Two upright side walls carry the roof of a small wooden model car's cab; 120 are needed a year, for indoor use. Measured from the wall's rear bottom corner, the 5 mm roof lies flush at 33.5 mm height and ends 41 mm forward, with 10.8 mm tabs centred at 10.6 and 30.4 mm. From there the wall's top edge slopes down at 35°. A 5 mm bonnet lies flush with it from 15.3 mm down the slope, its 10.4 mm tab ending at 38 mm. Below, 5 x 5 mm tabs of a floor plate and a nose bar enter at 4.8 and 71.2 mm. All tabs reach 5 mm, through to the outer face. A front wheel, 40 mm across and 5 mm wide, has its axle 13.5 mm below the bottom edge. It steers 30° each way about a kingpin 36 mm forward and 9 mm inside the wall's inner face, with the wheel's middle 22.5 mm outboard of the kingpin. Each roof tab presses down with 7.5 N.

Everything that this wall meets is a flat panel or a moving wheel, so a flat outline is enough: 5 mm plywood, laser cut. The notches are 0.2 mm longer than their tabs, for glue and easy assembly.

At full lock the inner wheel's rear edge swings under the wall. An arch from 9.5 to 66.5 mm, 7.5 mm high, lets it in, and a 1 mm chamfer on the rear corner gives it more room where it passes closest.

The windows run from 14.5 to 26.2 mm high. That leaves 2.3 mm of wood under the roof notches, the weakest place for the roof's load. Over the door window's 22 mm span, 7.5 N gives about 31 N mm on 4.4 mm³, or 7 MPa, which plywood carries.

The teeth between the arch and the two bottom notches are narrow at the foot: 2.1 mm at the front and, where the chamfer cuts in, 1.1 mm at the rear. They need care until the glue holds them.

The part in CadQuery (millimetres):

```python
"""Cab side."""

import math
import cadquery as cq

ply = 5
joint_play = 0.2
cab_length = 81.5
cab_height = 33.5
roof_length = 41
nose_angle = 35
nose_slope = math.tan(math.radians(nose_angle))
arch_from, arch_to, arch_r = 9.5, 66.5, 7.5
arch_relief = 1  # the inner wheel passes this corner at full lock
sill, lintel = 14.5, 26.2
small_window_from, small_window_to = 5, 13.5
door_window_from, door_window_to = 18.2, 56.8
roof_tab, roof_tabs_at = 10.8, (10.6, 30.4)
bonnet_to = 38
bonnet_tab = 10.4
floor_tab_at, nose_bar_at = 4.8, 71.2


def arch_point(x, angle):
    """A point on the arch's round end about (x, 0)."""
    a = math.radians(angle)
    return (x + arch_r * math.cos(a), arch_r * math.sin(a))


nose_height = cab_height - (cab_length - roof_length) * nose_slope
rear_x, front_x = arch_from + arch_r, arch_to - arch_r
relief_angle = math.degrees(arch_relief / arch_r)

side = (
    cq.Workplane("XY")
    .moveTo(0, 0)
    .lineTo(arch_from - arch_relief, 0)
    .lineTo(*arch_point(rear_x, 180 - relief_angle))
    .threePointArc(arch_point(rear_x, 135), (rear_x, arch_r))
    .lineTo(front_x, arch_r)
    .threePointArc(arch_point(front_x, 45), (arch_to, 0))
    .lineTo(cab_length, 0)
    .lineTo(cab_length, nose_height)
    .lineTo(roof_length, cab_height)
    .lineTo(0, cab_height)
    .close()
    .extrude(ply)
)

# windows
side = (
    side.moveTo((small_window_from + small_window_to) / 2, (sill + lintel) / 2)
    .rect(small_window_to - small_window_from, lintel - sill)
    .cutThruAll()
    .polyline([
        (door_window_from, sill),
        (door_window_to, sill),
        (door_window_to - (lintel - sill) / nose_slope, lintel),
        (door_window_from, lintel),
    ])
    .close()
    .cutThruAll()
)

# joints
side = (
    side.pushPoints([(x, cab_height) for x in roof_tabs_at])
    .rect(roof_tab + joint_play, 2 * ply)
    .cutThruAll()
    .pushPoints([(floor_tab_at, 0), (nose_bar_at, 0)])
    .rect(ply + joint_play, 2 * ply)
    .cutThruAll()
    .transformed(offset=(roof_length, cab_height, 0), rotate=(0, 0, -nose_angle))
    .moveTo(bonnet_to - bonnet_tab / 2, 0)
    .rect(bonnet_tab + joint_play, 2 * ply)
    .cutThruAll()
)

result = side
```
